Close the back of a benchtop centrifuge with a removable panel that holds the mains inlet and switch and lets cooling air through. Coordinates are y from the centre and z from the bench, in mm.

The housing's rear face is 360 wide and open between y ±159, up to z 215. It has M4 nuts at (0, 224), (±152, 224), (±169, 204) and (±169, 39). The base's top is at z 20. Hinge screws with 10 mm washers at y ±110 and ±130, z 228, must stay accessible.

The C14 inlet at (91, 46) has a 19.6 x 27.1 body and M3 screws 20 above and below. The switch at (117, 44) snaps into 22 x 30 in a 1.5 mm wall. A drip tab, 58 x 1.5, passes out at (106, 80); its 3 mm rivets are at y 68 and 140, z 44 and 69. The tab's bare aluminium plate lies flat behind the panel and carries an M4 earth stud, which must earth the panel too. Air from a 60 mm fan with a 57 mm opening leaves round (−94, 57); fingers must stay out. Yearly need: 3,000.

Everything here lies in one plane, so the panel is a flat laser-cut blank without a bend. I use 5052 aluminium, which doesn't rust and can stay unpainted. Its 1.52 mm thickness is what the switch's catches grip. Left bare, the panel is also earthed through the rivets and the drip tab's stud, which metal round a mains inlet needs.

The panel is 356 mm wide and starts at z 20.5, just clear of the base. It laps over the housing's flanges on both sides and at the top. Two notches, 13 mm deep and 34 mm wide at the bottom, go round the hinge screws, so panel and lid come off independently.

Air leaves through six slots of 87 x 5.5 mm. That is about 2,830 mm², a little more than the fan's opening of π/4 x 57² = 2,550 mm², while each slot is too narrow for a finger.

The seven screw holes are 5.5 mm for M4, which lets the panel be shifted to meet all nuts in the bent housing; washers cover the play. The drip tab passes through a slot of 59 x 4 mm.

CAD program (OpenSCAD, mm):

```openscad
// Rear panel, drawn flat as seen from behind: x is the brief's y, y is its z, and the outside faces up.

$fn = 96;

SHEET = 1.52;
CLEAR_3 = 3.4;
PANEL_HALF = 178;
PANEL_Z = [20.5, 233];
PANEL_SCREWS = [
    [0, 224],
    for (s = [-1, 1], p = [[152, 224], [169, 204], [169, 39]]) [s * p[0], p[1]]
];
GRILLE_AT = [-94, 57];
GRILLE_LENGTH = 87;
GRILLE_SLOT = 5.5;
GRILLE_PITCH = 10.5;
GRILLE_COUNT = 6;
INLET_AT = [91, 46];  // IEC 60320 C14, screw-on
INLET_CUT = [20, 27.5];
INLET_PITCH = 40;
SWITCH_AT = [117, 44];
SWITCH_CUT = [22, 30];
INLET_SCREWS = [for (s = [-1, 1]) [INLET_AT[0], INLET_AT[1] + s * INLET_PITCH / 2]];
TAB_AT = [106, 80];
TAB_WIDTH = 58;
RIVETS = [for (y = [68, 140], z = [44, 69]) [y, z]];
HINGE_Y = 120;

function xy(c) = [c[0], c[1]];
function unit(v) = v / norm(v);

// The arc that rounds corner p, between its neighbours a and b, to radius r.
function corner_arc(a, p, b, r, steps = $fn / 4) =
    let (
        u = unit(a - p),
        v = unit(b - p),
        h = acos(u * v) / 2,
        centre = p + unit(u + v) * r / sin(h),
        from = p + u * r / tan(h) - centre,
        start = atan2(from[1], from[0]),
        sweep = sign(u[1] * v[0] - u[0] * v[1]) * (180 - 2 * h)
    )
    [for (i = [0 : steps])
        let (t = start + sweep * i / steps)
        centre + r * [cos(t), sin(t)]];

// A polygon from (x, y, radius) corners.
module rounded(corners) {
    n = len(corners);
    polygon([
        for (i = [0 : n - 1])
            each corner_arc(
                xy(corners[(i + n - 1) % n]),
                xy(corners[i]),
                xy(corners[(i + 1) % n]),
                corners[i][2]
            )
    ]);
}

module slot(length, width) {
    hull()
        for (s = [-1, 1])
            translate([s * (length - width) / 2, 0])
                circle(d = width);
}

module rounded_rectangle(size, r) {
    offset(r = r)
        square([size[0] - 2 * r, size[1] - 2 * r], center = true);
}

// Round holes of diameter d at those places.
module holes(places, d) {
    for (p = places)
        translate(p)
            circle(d = d);
}

low = PANEL_Z[0];
top = PANEL_Z[1];
notch = [
    [HINGE_Y + 21, top, 2],
    [HINGE_Y + 17, top - 13, 3],
    [HINGE_Y - 17, top - 13, 3],
    [HINGE_Y - 21, top, 2]
];
half = [[PANEL_HALF, low, 4], [PANEL_HALF, top, 4], each notch];
other_half = [for (i = [len(half) - 1 : -1 : 0]) [-half[i][0], half[i][1], half[i][2]]];

linear_extrude(height = SHEET)
    difference() {
        rounded(concat(half, other_half));

        translate(GRILLE_AT)
            for (i = [0 : GRILLE_COUNT - 1])
                translate([0, (i - (GRILLE_COUNT - 1) / 2) * GRILLE_PITCH])
                    slot(GRILLE_LENGTH, GRILLE_SLOT);

        translate(INLET_AT) rounded_rectangle(INLET_CUT, 0.5);
        translate(SWITCH_AT) rounded_rectangle(SWITCH_CUT, 0.5);
        translate(TAB_AT) rounded_rectangle([TAB_WIDTH + 1, 4], 0.5);

        holes(PANEL_SCREWS, 5.5);
        holes(INLET_SCREWS, CLEAR_3);
        holes(RIVETS, 3.1);
    }
```
